- One of two doors that shut a pool robot's idle nozzle against backflow; the jet pushes them open.
- Datum: centre of the nozzle's face; x toward the hinge, y up; mm.
- Hinge: upright axis at x 28, 3 behind the face. Cradles 2.5 wide take pins, 34 long over all; between them a pocket 28.5 long leaves a radius of 2.3, and 3.3 on the side away from the nozzle's centre; the face in front of it is cut away as far.
- Stop: a pocket 8.8 wide lets a part reach 5 from the axis; its slanted wall can halt the door at 80°.
- Opening: radius 33.9 about x 0.8, cut off straight at x 26.4, with a seat 1.8 behind the face.
- The other door meets it at x 0. A third flap fills the bottom middle: round top of radius 7.5 at y -2, sides spreading 16° each.
- Load: 5 kPa of suction when shut, about 6 N.
- Chlorinated water, no lubricant; 60,000 a year.

The door must swing on a weak flow and never stick, so it is acetal, which slides well in water without grease. Plate, pins and stop are moulded in one piece.

The plate is 1.8 thick, so it lies flush with the face when it rests on the seat. The seat and not the hinge then takes the 6 N of suction. The plate keeps 0.15 from the centre line, which leaves 0.3 between the doors, and 0.4 from the third flap.

The plate's two corners beside the hinge are bevelled by 1.5 along each edge, so that the door doesn't stick when it swings. Sharp corners, at x 24.5 and y ±22.8, would pass the opening's rim with only 0.01 to spare, and end play lets the door sink by about 0.2, so that the lower one would catch by about 0.1. The bevels leave 0.3 there, and over 0.1 with the door sunk.

A barrel of radius 2 carries pins 2.2 across and 2.6 long, with 0.3 of play in their cradles so that fine sand doesn't jam them. A flat tail, 4.6 long and 8 wide, turns with the door and lies on the slanted wall at 80°. A flat contact wears less than an edge would. The door is gated on its top edge, away from the hinge.

The model, in OpenSCAD:

```openscad
// Right nozzle door.

$fn = 96;

DOOR_R = 33.5;
DOOR_T = 1.8;
DOOR_HINGE = 28;
DOOR_KNUCKLE = 28;
DOOR_GAP = 0.3;
DOOR_EDGE = 3.5;   // from the pin
DOOR_BEVEL = 1.5;  // takes the corners beside the hinge clear of the opening's rim
TONGUE_TOP = -2;
TONGUE_R = 7.5;
PIN_D = 2.2;
PIN_L = 2.6;
PIN_DEPTH = 3;
KNUCKLE_R = 2;
TAIL_L = 4.6;
TAIL_W = 8;
TAIL_T = 2;
eps = 0.01;

function polar(r, angle) = [r * cos(angle), r * sin(angle)];

function arc(r, from, to, steps = 96) =
    [for (i = [0:steps]) polar(r, from + (to - from) * i / steps)];

module tongue_outline(grow) {
    r = TONGUE_R + grow;
    top = TONGUE_TOP - TONGUE_R;
    foot = r * cos(16) + (top + r * sin(16) + 40) * tan(16);
    polygon(concat(
        [for (p = arc(r, 16, 164)) p + [0, top]],
        [[-foot, -40], [foot, -40]]
    ));
}

module door_outline() {
    edge = DOOR_HINGE - DOOR_EDGE;
    corner = acos(edge / DOOR_R);
    y = DOOR_R * sin(corner) - DOOR_BEVEL;
    bevel = corner + 2 * asin(DOOR_BEVEL / 2 / DOOR_R);
    end = acos(DOOR_GAP / 2 / DOOR_R);
    difference() {
        polygon(concat(
            [[edge, -y], [edge, y]],  // the corners beside the hinge
            arc(DOOR_R, bevel, end),
            arc(DOOR_R, -end, -bevel)
        ));
        tongue_outline(0.4);
    }
}

// The barrel of a flap with its two pins, the web up to its plate, and the tail that stops it.
module knuckle(length) {
    rotate([90, 0, 0]) {
        linear_extrude(length, center = true) {
            circle(KNUCKLE_R);
            polygon([
                [-KNUCKLE_R, 0],
                polar(KNUCKLE_R, 42),
                [0, PIN_DEPTH],
                [-DOOR_EDGE - eps, PIN_DEPTH],
                [-DOOR_EDGE - eps, PIN_DEPTH - DOOR_T],
                [-KNUCKLE_R, PIN_DEPTH - DOOR_T]
            ]);
        }
        translate([0, 0, -length / 2 - PIN_L])
            make_pin(PIN_D, length + 2 * PIN_L);
    }
    translate([0, -TAIL_W / 2, -TAIL_T / 2])
        cube([TAIL_L, TAIL_W, TAIL_T]);
}

module make_right_door() {
    translate([0, 0, -DOOR_T])
        linear_extrude(DOOR_T)
            door_outline();
    translate([DOOR_HINGE, 0, -PIN_DEPTH])
        knuckle(DOOR_KNUCKLE);
}

module make_pin(d, length) {
    c = d / 10;
    rotate_extrude()
        polygon([
            [0, 0], [d / 2 - c, 0], [d / 2, c],
            [d / 2, length - c], [d / 2 - c, length], [0, length]
        ]);
}

make_right_door();
```
